Piston rod for a miniature hydraulic cylinder with an 11.3 mm stroke.

- One end screws into a brass piston: blind M3 x 0.5 thread, 4.85 mm deep.
- The other screws into a flat rod eye: M3 x 0.5, with 4.4 mm from its face to the pin's bore.
- The faces of piston and eye must stand 19.8 mm apart when tight.
- Between them the rod slides in a 4 mm reamed guide and through an O-ring, which is also threaded over one end at assembly.
- It pushes with up to 201 N and pulls with up to 151 N. Fully extended, the cylinder is 58.3 mm from eye to eye.
- The rod must be tightened without marking the surface that passes the seal.
- Oil inside, damp grit outside. 1,000 a year.

How to grip it is the awkward question. Spanner flats would cut the seal, so I put a screwdriver slot, 0.5 mm wide and 0.8 mm deep, in the end of each stud. The rod is driven into its eye by the free end. Both ends are alike, so it cannot be fitted the wrong way round.

Stainless 303 turns cleanly and resists the damp. Threads and slots are cut first; then the shank is ground centreless to 3.95 mm, which gives the seal a smooth, straight surface with 0.05 mm of play in the guide.

Each stud is 4.1 mm long, short enough for both holes. A relief of 2.3 mm root lets the shoulder seat fully. It is the weakest section: 151 N on 4.15 mm² is 36 MPa. Buckling is remote: Euler's load over 58.3 mm is about 6,700 N, and the steel would yield first. A gentle taper at each shoulder leads the O-ring on.

The part in CadQuery (millimetres):

```python
"""Rod. Both ends are alike, each slotted for a screwdriver; flats would cut the rod seal."""

from math import atan2, cos, degrees, radians, sin
import cadquery as cq

RUN = 0.05  # off a shaft that runs in a reamed hole
EDGE = 0.3  # lead-in chamfers
SEAL_LEAD = 0.2  # chamfers that an O-ring slides over
SWING = 72
LEVER = cq.Vector(3.5, 9.5)
LEAN, EYES = 12.8, 47
ROD = 4
BARREL_Z = 14.9
ROD_THREAD, ROD_STUD, ROD_RELIEF, ROD_RELIEF_W = 3, 4.1, 2.3, 1.1
ROD_SLOT_W, ROD_SLOT_DEPTH = 0.5, 0.8  # for a screwdriver 0.5 x 3
ROD_EYE_L = 6.4


def polar(length, angle):
    return cq.Vector(length * cos(radians(angle)), length * sin(radians(angle)))


EYE = LEVER + polar(EYES, 90 + LEAN)
SWUNG = polar(LEVER.Length, degrees(atan2(LEVER.y, LEVER.x)) - SWING)
STROKE = round((EYE - SWUNG).Length - EYES, 2)
PISTON_Z = BARREL_Z + STROKE


def groove(outer, root, start, width):
    return [(outer / 2, start), (root / 2, start), (root / 2, start + width), (outer / 2, start + width)]


ROD_L = PISTON_Z - ROD_EYE_L

r, stud = (ROD - RUN) / 2, ROD_THREAD / 2
end = [(0, -ROD_STUD), (stud - EDGE, -ROD_STUD), (stud, EDGE - ROD_STUD), *groove(ROD_THREAD, ROD_RELIEF, -ROD_RELIEF_W, ROD_RELIEF_W)[:3],
       (r - SEAL_LEAD, 0), (r, 2 * SEAL_LEAD)]
slots = (
    cq.Workplane("XY")
    .pushPoints([(0, 0, -ROD_STUD), (0, 0, ROD_L + ROD_STUD - ROD_SLOT_DEPTH)])
    .box(ROD, ROD_SLOT_W, ROD_SLOT_DEPTH, centered=(True, True, False))
)
rod = (
    cq.Workplane("XZ")
    .polyline(end + [(x, ROD_L - z) for x, z in end[::-1]])
    .close()
    .revolve(360, (0, 0), (0, 1))
    .cut(slots)
)

result = rod
```
